- Covers a slot in the side of a robot's hand, behind which a sensor amplifier's indicator lights must stay visible.
- It sits in a round-ended recess, 77 long, 7 high and 1.5 deep, in an aluminium wall.
- From the recess's centre: the open slot is 46.6 long and 2.6 high, and there are M2 threads at 35 to either side. The robot's screws are all set with thread-locker.
- The pane must not stand out of the recess; screw heads may.
- No load beyond the screws. The hand swings quickly, in clean air at room temperature.
- Two per robot, so 400 a year.

The lights have to show through, so the pane is plastic: dark acrylic, which hides the wiring but passes a lit indicator. It comes as 1.5 mm sheet, which nominally fills the recess flush, and a laser cuts outline and holes in one pass without tooling. Extruded sheet can be some 10% thicker, though, and the pane would then stand out by 0.15 mm, so only sheet that measures 1.5 mm or less may be cut.

The pane is 76.6 x 6.6 mm, 0.2 mm short of the recess all round, so it drops in without being forced. Its round ends are centred on the screws, 70 mm apart. Each 2.4 mm hole therefore has an even 2.1 mm of acrylic round the end, with no thin corner to crack. The clearance on an M2 screw also keeps the thread from pressing on the hole's edge. It does not keep liquid thread-locker off, which can crack acrylic, above all at a laser-cut edge. The pane's two screws must therefore be locked by a dry nylon patch on their threads instead.

CAD program (CadQuery, mm):

```python
"""Window."""

import cadquery as cq

CLEARANCE = {2: 2.4, 2.5: 2.9, 3: 3.4, 4: 4.5, 5: 5.5, 6: 6.6, 8: 9.0, 10: 11.0}
SHEET = 1.5
LID_GAP = 0.2
WINDOW = (77, 7)
WINDOW_SCREWS = 70

result = (
    cq.Workplane("XY")
    .slot2D(WINDOW[0] - 2 * LID_GAP, WINDOW[1] - 2 * LID_GAP)
    .extrude(SHEET)
    .pushPoints([(-WINDOW_SCREWS / 2, 0), (WINDOW_SCREWS / 2, 0)])
    .circle(CLEARANCE[2] / 2)
    .cutThruAll()
)
```
